- Job: house two finger valves that join a pipette line to a pump's suction (upper) or pressure (lower).
- Datum: X rearward along the travel, Z up, Y0 the housing's seam. Valve axes at Z13 and Z-13; their front faces at X-2 and X2.
- Stems: steel, Ø3.98, travel 5. From each front face, the front O-ring (fitted Ø3.1 inside, cord 1) ends at 1.65; the rear one rests at 14.65. The stem's Ø4.8 head reaches 21.5.
- Springs: Ø7.5, round the stems in front.
- Triggers: Ø17, stopped at the front faces; 8 N each.
- Rear caps: welded in ultrasonically; Ø6.5 pilots 3 long, with a Ø6.9 step that melts into the bore.
- Board: face at Y-5.8; 2.2 screws pass at (X3.5, Z22.5) and (X26.5, Z-22.5).
- Housing ribs: at X25.2, Z±6, take the push.
- Three hoses, 4 x 2.5. Air up to 60 kPa.
- Needed: 20,000 a year.

Fine metering depends on the gap round the needle, so the two lands are reamed to 4 H7. Everything else but the narrow airways can be moulded. Acetal reams cleanly and lets steel slide dry.

Each land runs from 2.8 to 13.5 behind its front face, with a 20° conical seat at each end. The seats put about 15% squeeze on the O-rings where they stop. Behind the land, a chamber widening to 6.6 gives the stem's head room.

One slanted gallery, Ø2.8, joins the two chambers, and a 1.3 hole leads from the upper one to the pipette's barb. The gallery is drilled from below, and its mouth is a 2.9 seat for a 3 mm ball. The pump ports are drilled too, all before reaming, so the reamer takes off the burrs in the lands. It does not touch the wider chambers, so the burrs of the gallery and the pipette's hole are brushed out from the rear before the stems go in.

Short pads beside the barrels stop the triggers. A web with a flange should pass their push to the housing ribs, but as drawn it misses this: the flange ends 0.2 short of the ribs. The two screw feet carry the ordinary push, as their holes leave the screws only 0.1 of play each way. At 8 N a foot's leg, 2.6 x 4.5 and 4.7 long, bends at 8 x 4.7 / 5.07 = 7.4 MPa, which acetal bears easily. The ribs catch only a harder push, once the feet have given way by 0.2. To take the ordinary push off the feet, the flange must be made 0.3 thicker, to X25.3, with its free edge bevelled. The ribs then slide on as the housing shuts and press the block forward by 0.1, which the play at the screws allows. The feet stand on the board and share two of its three screws.

CAD program (build123d, mm):

```python
"""Valve block."""

from math import atan, degrees, radians, tan
from build123d import *

ALONG_X, ALONG_Y = Rot(0, 90, 0), Rot(-90, 0, 0)
UP = (Align.CENTER, Align.CENTER, Align.MIN)
WALL = 2
DRAFT = 0.6
SLOPE = tan(radians(DRAFT))
CLEAR = 2.4
TRIGGER_D = 17
TRIGGER_PITCH = 26
STAGGER = 4
AXES = [(-s * STAGGER / 2, s * TRIGGER_PITCH / 2) for s in (1, -1)]
BLOCK_L = 27.5
BARREL_R = 4.8
BARRELS = [Pos(x, 0, z) * ALONG_X for x, z in AXES]
LAND_D, CHAMBER_D, SEAT_SLOPE = 4, 6.6, tan(radians(20))
LAND_FROM, LAND_TO, PUMP_PORT, NOSE_PORT = 2.8, 13.5, 8.5, 18
SPRING_D = 7.5
SPRING_SEAT = 1
BARB_L, AIRWAY = 6, 1.3  # for hose 4 x 2.5
GALLERY_L, BALL_SEAT = 41, (2.9, 4.5)  # the gallery joins both pipette chambers, and a ball shuts its end
GALLERY = Pos(NOSE_PORT, 0, 0) * Rot(0, -degrees(atan(STAGGER / TRIGGER_PITCH)), 0) * Pos(0, 0, -22)
NOSE_BARB = GALLERY * Pos(0, 0, GALLERY_L)
SUCTION_BARB, PRESSURE_BARB = (Pos(x + PUMP_PORT, 0, z) * Rot(turn, 0, 0) * Pos(0, 0, 5.5) for (x, z), turn in zip(AXES, (-145, 180)))
GALLERY_MOUTH = GALLERY * Rot(180, 0, 0)
DRILLINGS = [(GALLERY_MOUTH, 2.8, 33.5), *((p * Pos(0, 0, BARB_L), AIRWAY, 10) for p in (NOSE_BARB, SUCTION_BARB, PRESSURE_BARB))]
FEET = [(3.5, 22.5), (26.5, -22.5)]
WEB_END = 25
BOARD_Y = 5.8


def at(frame, x=0, y=0, z=0):
    return (frame * Pos(x, y, z)).position


def turned(*profile):
    """A solid about Z from (radius, z) corners."""
    with BuildPart() as body:
        with BuildSketch(Plane.XZ):
            Polygon(*profile, align=None)
        revolve(axis=Axis.Z)
    return body.part


def post(d, z0, z1):
    """A round boss or core pin: d across at z0, and thicker by its draft at z1."""
    return turned((0, z0), (d / 2, z0), (d / 2 + abs(z1 - z0) * SLOPE, z1), (0, z1))


def barb():
    return turned((0, -1), (1.45, -1), (1.45, BARB_L - 2.8), (1.6, BARB_L - 2.5), (1.25, BARB_L), (0, BARB_L))


def valve_bore(stock):
    """Spring seat, vent seat, land, gate seat and pipette chamber; stock is left in the land for the reamer, and gives the pin its draft."""
    spring, land, chamber = SPRING_D / 2 + 0.15, LAND_D / 2, CHAMBER_D / 2 - 0.1
    return turned((0, 0), (spring, 0), (spring, SPRING_SEAT), (land + (LAND_FROM - SPRING_SEAT) * SEAT_SLOPE, SPRING_SEAT), (land - stock, LAND_FROM + stock / SEAT_SLOPE),
                  *((r, LAND_TO + (r - land) / SEAT_SLOPE) for r in (land - stock / 3, chamber)), (CHAMBER_D / 2, BLOCK_L), (0, BLOCK_L))


def valve_block_moulding(stock):
    root = at(SUCTION_BARB, z=1.1)
    with BuildPart() as block:
        with Locations(*BARRELS):
            Cylinder(BARREL_R, BLOCK_L, align=UP)
        with Locations(GALLERY):
            Cylinder(2.8, GALLERY_L, align=UP)
        with Locations((WEB_END, -WALL / 2, 0)):  # web, and its flange against the shell's thrust ribs
            Box(WEB_END - NOSE_PORT, WALL, TRIGGER_PITCH, align=(Align.MAX, Align.MIN, Align.CENTER))
        with BuildSketch(Plane.XZ):
            with Locations((WEB_END - WALL / 2, 0)):
                Rectangle(WALL, TRIGGER_PITCH)
        extrude(amount=-4, taper=DRAFT)
        with BuildSketch(Plane.XZ):  # the triggers land on these
            with Locations(*AXES):
                Rectangle(3, TRIGGER_D + 1, align=(Align.MIN, Align.CENTER))
        extrude(amount=-2.8)
        with BuildSketch(Plane.YZ.offset(root.X)):  # gusset under the slanted barb
            Polygon((0, AXES[0][1]), (0, root.Z), (root.Y, root.Z), align=None)
        extrude(amount=1.6, both=True)
        for (x, z), (_, axis) in zip(FEET, AXES):
            with BuildSketch(Plane.XZ):
                with Locations((x, (z + axis) / 2)):
                    Rectangle(2.6, abs(z - axis))
            extrude(amount=4.5, taper=DRAFT)
            with Locations(Pos(x, 0, z) * ALONG_Y):
                add(post(5.4, -BOARD_Y, 0))
                Cylinder(CLEAR / 2, 20, mode=Mode.SUBTRACT)
        with Locations(NOSE_BARB, SUCTION_BARB, PRESSURE_BARB):
            add(barb())
        add([p * valve_bore(stock) for p in BARRELS], mode=Mode.SUBTRACT)
    return block.part


with BuildPart() as block:
    add(valve_block_moulding(0))
    for mouth, d, depth in [*DRILLINGS, (GALLERY_MOUTH, *BALL_SEAT)]:
        add(mouth * turned((0, 0), (d / 2, 0), (d / 2, 0.3 * d - depth), (0, -depth)), mode=Mode.SUBTRACT)

result = block.part
```
